Design the output shaft and last gear of a hobby servo. Heights are from the underside of its teeth, on the axis; mm.

- Pinion: steel, 13 teeth, module 0.4, 20°, shift +0.3, 11 away, teeth from 0 to 4.5.
- Ratio 42:13; 1.67 N m at the motor's limit.
- Bearings: 6x10x3 from −7.11, 6x13x3.5 from 7.18.
- Horn: 25-tooth vee serration, 5.9 across, 5.35 at the root, top at 17.48, M3 screw; 167 N sideways there.
- Case: 6.2 hole round the shaft from 12.38 to 13.38; 18 wide inside.
- Above the pinion, on its axis: a 14.79 wheel from 4.5 to 6.78.
- Stop: 2 mm spring pin, 6.1 off axis, 2.4 below the teeth, 274 N.
- Sensor: nylon key, obround 4.76x3.66, 2.8 long, pressed into the foot.

Greased, ±96°, 100,000 a year.

One piece carries torque from teeth to horn without a joint that could work loose. It is turned from phosphor bronze bar in one chucking, so both 5.99 mm journals share an axis; the inner rings push on by hand. The pocket and pin hole are milled, the spline gashed and rolled, and the teeth hobbed.

With 42 teeth the wheel is 17.36 mm across, about the most that 18 mm allows. Its face is 4 mm. At 1.67 N m the root sees 199 / (4 x 0.4 x 0.33) = 377 MPa, which is close to the bronze's yield, so repeated stalls will wear this gear first.

Between the bearings the hub is 6.6 mm across, clearing the neighbouring wheel by 0.3 mm. Its ends leave 0.1 mm to each bearing. The stop pin's hole leaves 0.68 mm to the tooth roots, and 0.38 mm at its lead-in. The foot pocket is 4.7 x 3.6 mm, 0.06 mm tight on the key.

The part in CadQuery (millimetres):

```python
"""Output gear. Its origin is on the wheel's underside."""

import math
import cadquery as cq

OUTPUT_WHEEL = (0.4, 42, -0.3)
PRESSURE_ANGLE = 20
BACKLASH = {0.3: 0.02, 0.4: 0.016}  # taken off each tooth, by module: room for the moulded centres, and least where the horn feels it


def tip_d(gear):
    module, count, shift = gear
    return module * (count + 2 + 2 * shift)


PLATFORM_TOP = 38.1
LEAST_WALL = 0.8
LEAD_IN = 0.3
LEAD_RISE = 0.17
STOP_PIN_D = 2
STOP_PIN_R = 6.1
BUSH_L = 2
BUSH_PROUD = 0.3
UPPER_BEARING, LOWER_BEARING = (6, 13, 3.5), (6, 10, 3)  # bore, outside, width: 686 and MR106ZZ
JOURNAL_D = UPPER_BEARING[0] - 0.01  # the inner rings push on by hand, so the gears lift out
END_PLAY, GEAR_GAP = 0.1, 0.3  # at each end of each stack of gears, and round the teeth
FACE_GAP = GEAR_GAP + 2 * END_PLAY  # between gears on different axes, so that the gap is left when both have floated
FIRST_FACE, SECOND_FACE, THIRD_FACE, OUTPUT_FACE = 1.21, 1.5, 2.28, 4
FIRST_PINION_FACE = SECOND_FACE + 2 * FACE_GAP
THIRD_PINION_FACE = OUTPUT_FACE + FACE_GAP
UPPER_BEARING_Z = PLATFORM_TOP - LEAST_WALL - UPPER_BEARING[2]
TOP_BUSH_Z = UPPER_BEARING_Z - BUSH_PROUD
TRAIN_TOP = TOP_BUSH_Z - END_PLAY
OUTPUT_Z = THIRD_Z = TRAIN_TOP - THIRD_FACE - THIRD_PINION_FACE
FIRST_Z = THIRD_Z - FIRST_PINION_FACE - FIRST_FACE
DECK_BUSH_Z = FIRST_Z - END_PLAY - BUSH_L
DECK_TOP = DECK_BUSH_Z + BUSH_L - BUSH_PROUD
LOWER_BEARING_Z = DECK_TOP - LOWER_BEARING[2]
HUB_D = 6.6
SHAFT_TOP = 44.1
SPLINE_TEETH, SPLINE_D, SPLINE_ROOT_D, SPLINE_LAND, SPLINE_L, SPLINE_CHAMFER = 25, 5.9, 5.35, 0.08, 3.9, 0.4
HORN_THREAD, HORN_THREAD_L, HORN_DRILL, HORN_DRILL_L, HORN_SINK_D = 3, 5, 2.5, 7, 4
HUB_BOTTOM, HUB_TOP = DECK_TOP + END_PLAY, UPPER_BEARING_Z - END_PLAY
JOURNAL_TOP, JOURNAL_LEAD = UPPER_BEARING_Z + UPPER_BEARING[2], 0.5
POCKET_L, POCKET_W, KEY_H = 4.7, 3.6, 2.8  # a nylon key in the shaft's foot


def polar(radius, angle):
    return radius * math.cos(angle), radius * math.sin(angle)


def teeth(gear):
    """Outline of an involute gear with a tooth on +x."""
    module, count, shift = gear
    alpha = math.radians(PRESSURE_ANGLE)
    base, tip = module * count / 2 * math.cos(alpha), tip_d(gear) / 2
    root = tip - 2.25 * module
    thickness = module * (math.pi / 2 + 2 * shift * math.tan(alpha)) - BACKLASH[module]

    def half_angle(radius):
        roll = math.acos(min(base / radius, 1))
        return thickness / (module * count) + math.tan(alpha) - alpha - math.tan(roll) + roll

    foot = max(base, root)
    half_way = (foot + tip) / 2
    pitch = 2 * math.pi / count
    outline = cq.Workplane("XY").moveTo(*polar(root, -half_angle(foot)))
    for k in range(count):
        middle = k * pitch
        if foot > root:
            outline = outline.lineTo(*polar(foot, middle - half_angle(foot)))
        outline = (
            outline.threePointArc(polar(half_way, middle - half_angle(half_way)), polar(tip, middle - half_angle(tip)))
            .threePointArc(polar(tip, middle), polar(tip, middle + half_angle(tip)))
            .threePointArc(polar(half_way, middle + half_angle(half_way)), polar(foot, middle + half_angle(foot)))
        )
        if foot > root:
            outline = outline.lineTo(*polar(root, middle + half_angle(foot)))
        outline = outline.threePointArc(polar(root, middle + pitch / 2), polar(root, middle + pitch - half_angle(foot)))
    return outline.close()


def serration(z):
    """Outlines of the spline's grooves, with one on +x; crests and roots have the same land."""
    pitch, land = 2 * math.pi / SPLINE_TEETH, SPLINE_LAND / SPLINE_D
    root, crest = SPLINE_ROOT_D / 2, SPLINE_D / 2
    grooves = cq.Workplane("XY", origin=(0, 0, z))
    for k in range(SPLINE_TEETH):
        middle = k * pitch
        grooves = grooves.polyline([
            polar(root, middle - land), polar(crest, middle - pitch / 2 + land), polar(SPLINE_D, middle),
            polar(crest, middle + pitch / 2 - land), polar(root, middle + land),
        ]).close()
    return grooves


def turned(points, x=0):
    """Solid turned about the vertical axis at x, from points (radius, z)."""
    return cq.Workplane("XZ", origin=(x, 0, 0)).polyline(points).close().revolve(360, (0, 0, 0), (0, 1, 0))


foot, hub_bottom, hub_top, journal_top, top = [z - OUTPUT_Z for z in (LOWER_BEARING_Z, HUB_BOTTOM, HUB_TOP, JOURNAL_TOP, SHAFT_TOP)]
journal, hub, spline = JOURNAL_D / 2, HUB_D / 2, SPLINE_D / 2

# shaft with its two journals
gear = turned([
    (0, foot), (journal - LEAD_RISE, foot), (journal, foot + LEAD_IN), (journal, hub_bottom), (hub, hub_bottom), (hub, hub_top), (journal, hub_top),
    (journal, journal_top), (spline, journal_top + JOURNAL_LEAD), (spline, top - SPLINE_CHAMFER), (spline - SPLINE_CHAMFER, top), (0, top),
])

# spline
gear = gear.cut(serration(top - SPLINE_L).extrude(SPLINE_L))

# wheel
gear = gear.union(teeth(OUTPUT_WHEEL).extrude(OUTPUT_FACE))

# hole for the horn screw
thread, drill, sink = HORN_THREAD / 2, HORN_DRILL / 2, HORN_SINK_D / 2
gear = gear.cut(turned([
    (0, top), (sink, top), (thread, top - (sink - thread)), (thread, top - HORN_THREAD_L), (drill, top - HORN_THREAD_L),
    (drill, top - HORN_DRILL_L), (0, top - HORN_DRILL_L - 0.3 * HORN_DRILL),
]))

# pocket for the key and hole for the stop pin
gear = gear.cut(cq.Workplane("XY", origin=(0, 0, foot)).slot2D(POCKET_L, POCKET_W).extrude(KEY_H))
pin = STOP_PIN_D / 2
gear = gear.cut(turned([(0, 0), (pin + LEAD_IN, 0), (pin, LEAD_RISE), (pin, OUTPUT_FACE), (0, OUTPUT_FACE)], STOP_PIN_R))

result = gear
```
